Cover the foam-filled cabinet of an undercounter freezer and continue down its front to the door opening, where a magnetic gasket seals 752 to 762 mm above the floor. From centre line, front and floor, the upper face lies at 819 mm; the side walls stand at ±297.9 mm inside, with front flanges from ±273.5 mm and rear flanges 544.4 mm back, screwed at (±290, 810); the liner's rim ends at 753 mm; the front passes M5 screws at (±250, 809), (±266, 786) and (±212, 804), 6 mm pegs at (±243, 797) and (±266, 797), 6.4 mm anchors at (0, 803) and (±148, 803), and a 16 mm tube at (132, 785). Condenser air must rise out between −290 and 105 mm across and 490 to 544 mm back, with mains electronics beyond 105 mm kept dry; 2,000 a year.

One sheet has to be lid, sealing face and air outlet. The magnet needs steel, so I take 0.6 mm DC01, laser-cut, bent and powder-coated; the foam bonds to it and stiffens it.

The front flange comes down to 748.2 mm. That puts the whole magnet band on steel and laps the liner's rim by 4.8 mm. It is 546.6 mm wide, which leaves 0.2 mm to each side wall's flange.

The side and rear flanges are 15 mm deep. They lie against the side walls' inner faces, and the rear one takes the corner screws. The side flanges stop 2.5 mm short of the rear edge, so the bends don't run into each other. At the two front corners the upper face also starts 2.5 mm back. Behind each side wall's 0.6 mm front flange that leaves a slit of 1.9 × 24 mm, which by itself would leave the cabinet uncovered and let foam out. So I have both slits filled with neutral-cure silicone, flush with the upper face, once the side walls are on. It has to set before the cabinet is foamed.

Warm air leaves through 28 slots of 11 × 44 mm, about 135 cm² in all, with 3 mm of metal between them. The last slot ends at 103.5 mm, so a spill on top doesn't drip straight onto the electronics.

The part in CadQuery (millimetres):

```python
"""Top."""

import cadquery as cq

HALF, DEPTH, HEIGHT, SILL = 298.5, 545, 819, 12
SKIN, SKIN_R, FLANGE, LAP, SEAM = 0.6, 1.2, 25, 15, 0.2
BACK_Y = 490
CORNER_X, CORNER_Z = 290, 810  # rear corner screws
SNAP_D = 6
SPIGOT_D = 6.5
FLUE_SLOT, FLUE_XS = (11, 44), range(-280, 99, 14)
LINER_Z = (66, 748)
LOCK_X = 212
LOCK_Z = 785
LOWER_Z, LOWER_XS = 22, (235.5, 259.5, 284)
UPPER_Z = HEIGHT + SILL - LOWER_Z
UPPER_SCREWS = [(250, UPPER_Z), (LOWER_XS[2], UPPER_Z), (266, 786)]
PLATE_PEGS = [(243, 797), (266, 797)]
HEAD_SCREWS = [(x, 803) for x in (-148, 0, 148)]
STRIKER_Z = LOCK_Z + 19
CONDUIT_X = 132
HEAD_CONDUIT_Z = 785
SIDES = (-1, 1)
INSIDE, OPENING = HALF - SKIN, HALF - FLANGE - SEAM


def block(low, high, bends, r):
    """A box between two corners, rounded at the bends."""
    size = [b - a for a, b in zip(low, high)]
    return cq.Workplane("XY", origin=low).box(*size, centered=False).edges(bends).fillet(r)


def fold(outer, inner, bends):
    """A folded section; the metal lies between the outer and the inner block."""
    return block(*outer, bends, SKIN_R + SKIN).cut(block(*inner, bends, SKIN_R))


def holes(y, places, d):
    """Cutters through a skin that starts at y, at places in x and z."""
    return cq.Workplane("XZ", origin=(0, y, 0)).pushPoints(places).circle(d / 2).extrude(-SKIN)


PLATE_HOLES = [*UPPER_SCREWS, (LOCK_X, STRIKER_Z)]

rear = DEPTH - SKIN
under = HEIGHT - SKIN
lap_z = HEIGHT - LAP
front_z = LINER_Z[1] + SEAM
rear_x = INSIDE - 2.5

# the slits it leaves behind the side walls' front flanges are filled with silicone before foaming
top = fold(
    ((-INSIDE, 2.5, lap_z), (INSIDE, rear - 2.5, HEIGHT)),
    ((SKIN - INSIDE, 2.5, lap_z), (INSIDE - SKIN, rear - 2.5, under)),
    "|Y and >Z",
)
front = fold(
    ((-OPENING, 0, front_z), (OPENING, LAP, HEIGHT)),
    ((-OPENING, SKIN, front_z), (OPENING, LAP, under)),
    "|X and >Z and <Y",
)
back = fold(
    ((-rear_x, rear - LAP, lap_z), (rear_x, rear, HEIGHT)),
    ((-rear_x, rear - LAP, lap_z), (rear_x, rear - SKIN, under)),
    "|X and >Z and >Y",
)

# outlet of the condenser's flue
flue = (
    cq.Workplane("XY", origin=(0, 0, under))
    .pushPoints([(x, (BACK_Y + rear) / 2) for x in FLUE_XS])
    .rect(*FLUE_SLOT)
    .extrude(SKIN)
    .edges("|Z")
    .fillet(2)
)

result = (
    top.union(front)
    .union(back)
    .cut(holes(0, [(s * x, z) for s in SIDES for x, z in PLATE_HOLES], 5.5))
    .cut(holes(0, [(s * x, z) for s in SIDES for x, z in PLATE_PEGS], SNAP_D + 1.5))
    .cut(holes(0, HEAD_SCREWS, SPIGOT_D))
    .cut(holes(rear - SKIN, [(s * CORNER_X, CORNER_Z) for s in SIDES], 4.5))
    .cut(flue)
    .cut(holes(0, [(CONDUIT_X, HEAD_CONDUIT_Z)], 16.2))
)
```
